Each of the two small gear drives in a stabilised fork needs its motor shaft supported beyond the pinion, because the teeth push with 12 N and the gearhead alone bears only 7. Taking as datum the shaft's axis and the pinion's outer face, which is the end of a hub 3 across that stands 0.25 proud of the teeth, the support is a flanged ball bearing, 2 x 5 x 1.5 mm with a flange of 6.1 x 0.5 toward the pinion, and it must be held in a round hole, 10.1 across, that may sit up to 0.07 off the shaft. In one of the two drives this hole is open toward the driven gear, over a good third of its round. There is 1.7 mm of length before a circuit board, and 40,000 a year are needed.

A bearing pressed straight into the structure would force the shaft sideways by whatever the hole is off. This ring lets the shaft decide. At 9.8 mm across it floats by about 0.15 all round, more than the 0.07 of error, and is bonded with a gap-filling adhesive once the bearing sits on the shaft.

It is as thick as the bearing, 1.5 mm, and so stays inside the length. The bore is reamed to 4.97 for a light press. A recess 0.5 deep takes the flange flush on the pinion's side, with 0.1 of clearance round it. A 0.3 chamfer on the same side guides the ring into its hole.

PA6-GF30 bonds well and matches the parts round it. The shape is a plain disc that parts round its rim.

CAD program (CadQuery, mm):

```python
"""Bearing holder."""

import cadquery as cq

PLAY = 0.1  # a side, round the bearing's flange
BEARING_D, BEARING_W, BEARING_FLANGE_D, BEARING_FLANGE_T, BEARING_PRESS = 5, 1.5, 6.1, 0.5, 0.03  # F682
HOLDER_D = 9.8
LEAD_IN = 0.3


def make_bearing_holder(ream_stock=0):
    """The face toward the pinion lies on z = 0, and takes the bearing's flange."""
    return (
        cq.Workplane("XY")
        .circle(HOLDER_D / 2)
        .extrude(BEARING_W)
        .faces("<Z")
        .edges()
        .chamfer(LEAD_IN)
        .cut(cq.Workplane("XY").circle((BEARING_D - BEARING_PRESS - ream_stock) / 2).extrude(BEARING_W))
        .cut(cq.Workplane("XY").circle(BEARING_FLANGE_D / 2 + PLAY).extrude(BEARING_FLANGE_T))
    )


result = make_bearing_holder()
```
